Each folding arm of our quadcopter has one of these above and one below its 10 mm square tube. They stiffen the root, stop the arm when open, and give the latch its hold.

Datum is the pivot; x runs out along the arm, y towards the side it folds to. A 4.46 mm sleeve passes through at (0, 0) and an M3 screw at (18.2, 0). A 2 mm pin hole runs through both decks and the open arm at (-8.3, 0). The decks are 13 mm apart, with a 0.3 mm film above and below the arm. A fixed bush with a 6.6 mm collar stands at (-18.5, -2) and must stop the opening arm. A sprung pawl, with a hub as wide as the collar, turns on that bush at the level of the upper piece. Its tooth pushes on the upper piece 7.5 mm from the bush's centre, at 44° from x towards y, along a line that passes 1 mm beyond that centre as seen from the pivot, and rides on its edge while the arm folds through 124°.

Rotor torque is 0.2 N·m. We use eight per craft, 8,000 a year; one shape for all is preferred.

The stack leaves (13 - 10 - 0.6) / 2 = 1.2 mm for each plate, so I rout it from 1.2 mm phenolic laminate. It is flat and can be turned over, so one shape serves above and below, left and right.

It measures 43 x 16.5 mm. At the inner end a horn hooks round the bush. Rotor torque loads it with 200 / 18.5 = 11 N, shared by two plates. The hollow behind the horn has a radius of 3.4 mm, just over the collar's 3.3.

The shoulder for the tooth faces the bush squarely, so the push goes almost straight to the pawl's axis. Its lever about the pivot is 12.4 mm, which makes 16 N at the tooth. The tightest inside corners are 0.8 mm, for a small cutter. A notch in the flank, 2.2 mm deep once its corner is rounded, gives the tooth room as the arm swings.

The pivot hole is reamed to 4.5 mm, since play there would show at the motor. A 2 mm pin hole lies 8.3 mm behind it.

The part in CadQuery (millimetres):

```python
"""Root plate. The horns of both plates hook round the latch's axis when the arm is open; the tooth then wedges behind the shoulder."""

from math import asin, atan2, cos, degrees, dist, hypot, radians, sin, sqrt
import cadquery as cq

THIN = 1.2
INSIDE_R = 0.8  # least inside corner of a routed plate
M2, M25, M3 = 2, 2.5, 3
CLEAR = {M2: 2.2, M25: 2.7, M3: 3.2}
TUBE_HOLE = 4.5
ROOT_HALF, ROOT_END, ROOT_SCREW = 8.25, 23.5, 18.2
PIN_X, PIN_D = -8.3, 2  # pin hole through the plates and the open arm
LATCH = (-18.5, -2)
BUSH_COLLAR_D = 6.6
LATCH_HUB_R = BUSH_COLLAR_D / 2  # the upper horn bears on the hub as the lower one does on the collar
LOCK_R, LOCK_ANGLE, LOCK_DEPTH, LOCK_LAND = 7.5, 44, 2, 1.9
TOOTH_R = 0.5
TAIL_R, HORN_END = 15.1, 19.5
FLANK_NOTCH, FLANK_NOTCH_DEPTH = (-2, -8.5, -10), 2.4  # start, bottom, end: the tooth swings through it as the arm turns


def polar(r, angle, centre=(0, 0)):
    return (centre[0] + r * cos(radians(angle)), centre[1] + r * sin(radians(angle)))


def bearing(point, centre=(0, 0)):
    return degrees(atan2(point[1] - centre[1], point[0] - centre[0]))


def turned(point, angle, shift=(0, 0)):
    return polar(hypot(*point), bearing(point) + angle, shift)


def belt(wheels):
    """The outline of a belt laid anticlockwise round circles (x, y, r); a negative r is a hollow."""
    spans = []
    for a, b in zip(wheels, wheels[1:] + wheels[:1]):
        way = bearing(b, a) - degrees(asin((b[2] - a[2]) / dist(a[:2], b[:2])))
        spans.append((polar(a[2], way - 90, a), polar(b[2], way - 90, b), way))
    outline = cq.Workplane("XY").moveTo(*spans[-1][1])
    for wheel, (_, _, before), (leave, end, after) in zip(wheels, spans[-1:] + spans, spans):
        sweep = (after - before) % 360 if wheel[2] > 0 else -((before - after) % 360)
        outline = outline.threePointArc(polar(wheel[2], before + sweep / 2 - 90, wheel), leave).lineTo(*end)
    return outline.close()


def rounded(corners):
    """The outline of a polygon (x, y, r) with a radius of its own at each corner."""
    if sum(a[0] * b[1] - b[0] * a[1] for a, b in zip(corners, corners[1:] + corners[:1])) < 0:
        corners = corners[::-1]
    wheels = []
    for a, b, c in zip(corners[-1:] + corners, corners, corners[1:] + corners[:1]):
        turn = (bearing(c, b) - bearing(b, a) + 180) % 360 - 180
        r = b[2] if turn > 0 else -b[2]
        wheels.append((*polar(r / cos(radians(turn / 2)), bearing(b, a) + turn / 2 + 90, b), r))
    return belt(wheels)


def at_lock(along, across):
    """A point by the latch's locking face, from the latch's axis."""
    return turned((along, across), LOCK_ANGLE)


def lock(along, across, r):
    return (*turned(at_lock(along, across), 0, LATCH), r)


start, bottom, end = FLANK_NOTCH
horn = LATCH[1] - LATCH_HUB_R
ramp = (-TAIL_R - LATCH[0] - LOCK_DEPTH * sin(radians(LOCK_ANGLE))) / cos(radians(LOCK_ANGLE))
plate = (
    rounded([(ROOT_END, -ROOT_HALF, 2), (ROOT_END, ROOT_HALF, 2),
             (start, ROOT_HALF, 2), (bottom, ROOT_HALF - FLANK_NOTCH_DEPTH, 1), (end, ROOT_HALF, 1),
             (-sqrt(TAIL_R ** 2 - ROOT_HALF ** 2), ROOT_HALF, 1.5),
             lock(LOCK_R, LOCK_LAND, TOOTH_R), lock(LOCK_R, -LOCK_DEPTH, INSIDE_R), lock(ramp, -LOCK_DEPTH, 1),
             (-TAIL_R, horn, -TAIL_R - LATCH[0]), (-HORN_END, horn, INSIDE_R), (-HORN_END, -ROOT_HALF, 2)])
    .moveTo(0, 0).circle(TUBE_HOLE / 2)
    .moveTo(ROOT_SCREW, 0).circle(CLEAR[M3] / 2)
    .moveTo(PIN_X, 0).circle(PIN_D / 2)
    .extrude(THIN)
)

result = plate
```
